Cross-beam of a spray robot: it rides on two carriages and carries the fast axis. (x, y) in mm; y 0 is the line through both carriages.

- Carriages below at (±180, 0): four M3 each, 25 x 20.
- Rail above along y 0: 300 x 15, M3 at 40 pitch, entering 6.5.
- Stop blocks, 12 x 46, above: M4 at (±162, ±18).
- Motor mount: M4, 47.14 square, about (-200, 43.4). Belt tensioner: M5 at (156 and 176, 43.4).
- Drive-nut bracket: M5 at (213, ±8); its foot must lie 9 above the carriages' tops.
- Junction box: M4 at (-259, -3 and 57). Shutter below: M4 at (±100, 23 and 67).
- Keep clear: a moving part at y -27, the drive nut at x 235, and the fillet under its bracket's foot, which starts at x 226.5.
- Worst load: 38 N m tipping along x, at x ±100.
- 30 a year.

The tipping moment sizes the plate. Across 360 mm between carriages, 38 N m makes reactions of 106 N, and 280 mm from the farther carriage they bend the beam with 29.6 N m. A 100 x 10 mm section, less the rail seat and the holes at x 100, has about 1,440 mm³: 21 MPa, easy for 6061-T6.

The outline, 503 x 100 mm, is laser-cut and stays 4 mm clear of the moving part. One milling set-up then makes what must agree: the rail's seat, 1 mm deep and 15.1 mm wide, the holes, and the bracket's seat at x 199 to 226. That seat is cut to 9 mm above the underside, so the nut's height does not depend on the plate's thickness.

The stop blocks stand partly over the carriage screws. Counterbores 3.5 mm deep sink the 3 mm heads below the surface. The beam is anodised.

The part in CadQuery (millimetres):

```python
"""Beam. Here the line through both carriages is y = 20, not 0; z = 0 is the top face."""

import math
import cadquery as cq

PLATE_T = 10  # the beam's thickness
X_RAIL_L = 300
RAIL_W = 15
RAIL_PITCH = 40
RAIL_SEAT = 1
CARRIAGE_SCREWS = (20, 25)
MOTOR_SCREWS = 47.14
STOP_T = 12
STOP_SCREWS = 36
BUFFER_L = 10
OVERTRAVEL = 1
TRAVEL = 200
SHUTTER_SCREWS = (200, 44, 0, 65)
Y_RAIL_X = 180
RAIL_Y = 20
Y_SCREW_X = 256
BEAM_X, BEAM_Y = (-277, 226), (-3, 97)
NUT_BLOCK_REACH = 56
NUT_BLOCK_SCREW_X = 43
NUT_BLOCK_SCREWS = 16
NUT_SEAT_H = 9  # milled to this height above the beam's underside, whatever the plate's thickness
BEAM_BOX_AT = (-259, 47)
BOX_SCREWS = 60
BELT_PITCH = 5
BELT_TEETH = 180
BELT_BACK = 0.5
PULLEY_TEETH = 20
PULLEY_R = PULLEY_TEETH * BELT_PITCH / (2 * math.pi)
PULLEY_X = (BELT_TEETH - PULLEY_TEETH) * BELT_PITCH / 4
SADDLE_W = 90
SADDLE_D = 54
PULLEY_Y = RAIL_Y + SADDLE_D / 2 + BELT_BACK + PULLEY_R
X_STOP_X = SADDLE_W / 2 + TRAVEL / 2 + OVERTRAVEL + BUFFER_L
TENSIONER_SLOTS_X = (-44, -24)
CLEAR = {3: 3.4, 4: 4.5, 5: 5.5, 6: 6.6}
COUNTERBORE = 6.5


def corners(w, h, x=0, y=0):
    return [(x + i * w / 2, y + k * h / 2) for i in (-1, 1) for k in (-1, 1)]


def pair(pitch, middle=0):
    return [middle - pitch / 2, middle + pitch / 2]


def mid(span):
    return (span[0] + span[1]) / 2


def patch(xs, ys):
    """A rectangle between two x and two y."""
    return cq.Workplane("XY").moveTo(mid(xs), mid(ys)).rect(xs[1] - xs[0], ys[1] - ys[0])


RAIL_SCREWS = [(k - X_RAIL_L // RAIL_PITCH / 2) * RAIL_PITCH for k in range(X_RAIL_L // RAIL_PITCH + 1)]
Y_CARRIAGE_SCREWS = [p for x in pair(2 * Y_RAIL_X) for p in corners(*CARRIAGE_SCREWS[::-1], x, RAIL_Y)]
X_STOP_SCREWS = corners(2 * X_STOP_X + STOP_T, STOP_SCREWS, 0, RAIL_Y)
BEAM_BOX_SCREWS = [(BEAM_BOX_AT[0], y) for y in pair(BOX_SCREWS, BEAM_BOX_AT[1])]
MOUNT_SCREWS = corners(MOTOR_SCREWS, MOTOR_SCREWS, -PULLEY_X, PULLEY_Y)
TENSIONER_SCREWS = [(PULLEY_X + x, PULLEY_Y) for x in TENSIONER_SLOTS_X]
NUT_BLOCK_FEET = [(Y_SCREW_X - NUT_BLOCK_SCREW_X, y) for y in pair(NUT_BLOCK_SCREWS, RAIL_Y)]
X_RAIL_SEAT_SIZE = (X_RAIL_L + 10, RAIL_W + 0.1)
X_RAIL_SEAT_R = 4.5
NUT_SEAT_X = Y_SCREW_X - NUT_BLOCK_REACH - 1

beam = (
    patch(BEAM_X, BEAM_Y)
    .extrude(-PLATE_T)
    .edges("|Z")
    .fillet(3)
    .pushPoints([(x, RAIL_Y) for x in RAIL_SCREWS])
    .hole(3)
    .pushPoints(Y_CARRIAGE_SCREWS)
    .cboreHole(CLEAR[3], COUNTERBORE, 3.5)
    .pushPoints(X_STOP_SCREWS + BEAM_BOX_SCREWS + MOUNT_SCREWS + corners(*SHUTTER_SCREWS))
    .hole(4)
    .pushPoints(TENSIONER_SCREWS + NUT_BLOCK_FEET)
    .hole(5)
)

rail_seat = (
    cq.Workplane("XY")
    .moveTo(0, RAIL_Y)
    .rect(*X_RAIL_SEAT_SIZE)
    .extrude(-RAIL_SEAT)
    .edges("|Z")
    .fillet(X_RAIL_SEAT_R)
)
nut_seat = patch((NUT_SEAT_X, BEAM_X[1]), BEAM_Y).extrude(NUT_SEAT_H - PLATE_T)

result = beam.cut(rail_seat).cut(nut_seat)
```
